Please draw the front end of a hollow roll shaft for a painting robot. Datum is the end face of the shaft's tube; distances run forward, in mm.
- Tube: 35 outside, 27 inside, weldable steel, joined for good.
- Coupling: a clamp hub bored 35, from 36 to 66, with a keyway for a 10 × 8 × 22 key whose top stands 20.5 from the axis.
- The wrist's spindle follows at 74 and must not be touched.
- A 10 mm cable bundle passes through and twists.

The coupling arrives from the front, already fixed to the spindle, deep inside a closed arm where nobody can see or guide it. Torque reaches 96 N m in work and about 130 N m when the brake drops in. 300 a year.

The blind assembly shapes this piece. Its last 9 mm taper from 35 to 27 mm, so the coupling's hub finds the shaft by itself and rides up onto the journal. The stub ends at 72, which leaves 2 mm to the spindle.

It is turned from S355 bar, as it has to be welded. A 26.7 mm spigot, 12 mm long, centres it in the tube. The journal is finished to js7 for the clamp hub, which sits on it over 27 mm before the taper starts.

The key seat is milled from 38 to 60, inside the hub. If the clamp ever slipped, the key would take 130 / 0.0175 = 7.4 kN. The seat is 5 mm deep, so a 20 mm bore leaves 2.5 mm below it and still gives the cables twice their width. Both ends of the bore are flared to spare them.

CAD program (build123d, mm):

```python
"""Torque stub."""

import math
from typing import NamedTuple
from build123d import *

class Key(NamedTuple):
    """A DIN 6885 parallel key: its width, and how far its top and the hub's keyway lie from the axis."""

    width: float
    top: float
    way: float


def steps(start, *rows):
    """(radius, z) corners of a stepped face: each row is a diameter and the z at which it ends."""
    points = []
    for d, end in rows:
        points += [(d / 2, start), (d / 2, end)]
        start = end
    return points


EDGE = 0.5
LEAD_IN, LEAD_ANGLE = 3, 30  # the taper over which an O-ring or a seal's lip slides on
LEAD_RISE = LEAD_IN * math.tan(math.radians(LEAD_ANGLE))
KEYS = {12: Key(4, 7.5, 7.8), 22: Key(6, 13.5, 13.8), 35: Key(10, 20.5, 20.8)}
TORQUE_D = 35
TORQUE_SPIGOT = (26.7, 12)
SPINDLE_X = 1206
SPINDLE_TAIL = 32
COUPLING_HUB = 30
COUPLING_GAP = 8
COUPLING_X, COUPLING_JOURNAL, COUPLING_KEY, ROLL_BORE = SPINDLE_X - SPINDLE_TAIL - COUPLING_GAP - COUPLING_HUB, TORQUE_D - 0.01, (22, 8), 20
STUB_X, STUB_LENGTH, STUB_CONE = 1100, 72, 9
STUB_KEY_Z = COUPLING_X + 13 - STUB_X
TORQUE_STUB = (
    [*steps(-TORQUE_SPIGOT[1], (TORQUE_SPIGOT[0], 0), (COUPLING_JOURNAL, STUB_LENGTH - STUB_CONE)), (13.5, STUB_LENGTH)],
    [(12, -TORQUE_SPIGOT[1]), *steps(-4, (ROLL_BORE, STUB_LENGTH - 4)), (11.5, STUB_LENGTH)],
)


def across_x(x):
    """The plane at x; its sketches are in (y, z) and extrude forward."""
    return Plane.YZ.offset(x)


def facing(spot, out):
    return Plane(origin=spot, z_dir=out).location


def traced(corners):
    """Lines (a, b) and arcs (a, middle, b) round corners (u, v) or (u, v, radius)."""
    turns = []
    for before, corner, after in zip(corners[-1:] + corners[:-1], corners, corners[1:] + corners[:1]):
        here = Vector(*corner[:2])
        if len(corner) == 2:
            turns.append((here,))
            continue
        a, b = ((Vector(*p[:2]) - here).normalized() for p in (before, after))
        half = math.radians(a.get_angle(b)) / 2
        leg, bulge = corner[2] / math.tan(half), corner[2] / math.sin(half) - corner[2]
        turns.append((here + a * leg, here + (a + b).normalized() * bulge, here + b * leg))
    path = []
    for turn, following in zip(turns, turns[1:] + turns[:1]):
        if len(turn) == 3:
            path.append(turn)
        if (turn[-1] - following[0]).length > 1e-6:
            path.append((turn[-1], following[0]))
    return path


def outline(corners, plane=Plane.XY):
    anticlockwise = sum(a[0] * b[1] - a[1] * b[0] for a, b in zip(corners, corners[1:] + corners[:1])) > 0
    with BuildSketch(plane) as sketch:
        with BuildLine():
            for points in traced(corners if anticlockwise else corners[::-1]):
                Line(*points) if len(points) == 2 else ThreePointArc(*points)
        make_face()
    face = sketch.sketch.face()
    return face if face.normal_at().dot(plane.z_dir) > 0 else -face


def box_of(u0, u1, v0, v1, radius):
    return [(u, v, radius) if radius else (u, v) for u, v in ((u0, v0), (u1, v0), (u1, v1), (u0, v1))]


def centred(size, radius, centre=(0, 0)):
    return box_of(centre[0] - size[0] / 2, centre[0] + size[0] / 2, centre[1] - size[1] / 2, centre[1] + size[1] / 2, radius)


def prism(corners, plane, height, draft=0.0, radius=0.0):
    """An outline raised from a plane, with draft and a rounded far edge."""
    if height < 0:
        corners, plane = [(u, -v, *rest) for u, v, *rest in corners], Plane(plane.origin, plane.x_dir, -plane.z_dir)
    with BuildPart() as part:
        extrude(outline(corners, plane), abs(height), taper=draft)
        if radius:
            fillet(part.faces().sort_by(Axis((0, 0, 0), plane.z_dir))[-1].edges(), radius)
    return part.part


def spun(corners, place=Location()):
    """A (radius, z) outline turned about the Z of `place`."""
    with BuildPart() as part:
        revolve(outline(corners, Plane.XZ), Axis.Z)
    return place * part.part


def section_of(profile):
    """The corners of a turned piece's section, with a lead-in chamfer on each square outer edge."""
    corners, result = profile[0] + profile[1][::-1], []
    for before, corner, after in zip(corners[-1:] + corners[:-1], corners, corners[1:] + corners[:1]):
        here = Vector(*corner[:2])
        a, b = Vector(*before[:2]) - here, Vector(*after[:2]) - here
        if len(corner) == 2 and corner[0] > 0 and b.cross(a).Z > 0 and abs(a.X * a.Y) + abs(b.X * b.Y) < 1e-6 and min(a.length, b.length) >= 3 * EDGE:
            result += [tuple(here + v.normalized() * EDGE)[:2] for v in (a, b)]
        else:
            result.append(corner)
    return result


def turn(profile):
    revolve(outline(section_of(profile), Plane.XZ), Axis.Z)


def drill(*groups):
    """Cuts holes into the part in hand; threads are plain, at their major diameter."""
    for holes in groups:
        rows = [(holes.seat[0], 0)] if holes.seat else []
        if holes.thread:
            rows.append((holes.thread, -holes.thread_depth))
        if holes.depth > holes.thread_depth:
            rows.append((holes.d, -holes.depth))
        side = steps(holes.seat[1] if holes.seat else 0, *rows)
        side[1] += holes.seat[2:]
        tool = spun([(0, side[0][1]), *side, (0, side[-1][1])])
        add([facing(spot, holes.out) * tool for spot in holes.spots], mode=Mode.SUBTRACT)


def machine(flats=None, bores=None, holes=None):
    """Cuts the faces, seats and holes of a table into the part in hand."""
    for flat in (flats or {}).values():
        with Locations(Vector(flat.at) + Vector(flat.out) * (flat.depth + 1) / 2):
            Box(*(size or flat.depth + 1 for size in flat.size), mode=Mode.SUBTRACT)
    for bore in (bores or {}).values():
        r, (rise, lead) = bore.d / 2, (LEAD_RISE, LEAD_IN) if bore.sealed else (EDGE, EDGE)
        wall = [(r, bore.depth - lead), (r + rise, bore.depth)] if bore.fit else [(r, bore.depth + 1)]
        add(spun([(0, 0), (r, 0), *wall, (0, wall[-1][1])], facing(bore.at, bore.out)), mode=Mode.SUBTRACT)
    drill(*(holes or {}).values())


def key_on(key, middle, length, height, mode=Mode.ADD):
    """A round-ended key, or its seat, on the +X side of a shaft along Z."""
    width = key.width - 0.02 * (mode == Mode.ADD)
    add(prism(centred((width, length), width / 2, (0, middle)), across_x(key.top - height), height), mode=mode)


profile = TORQUE_STUB
z = STUB_KEY_Z
holes = None

with BuildPart() as part:
    turn(profile)
    key_on(KEYS[TORQUE_D], z, *COUPLING_KEY, Mode.SUBTRACT)
    machine(holes=holes)

result = part.part
```
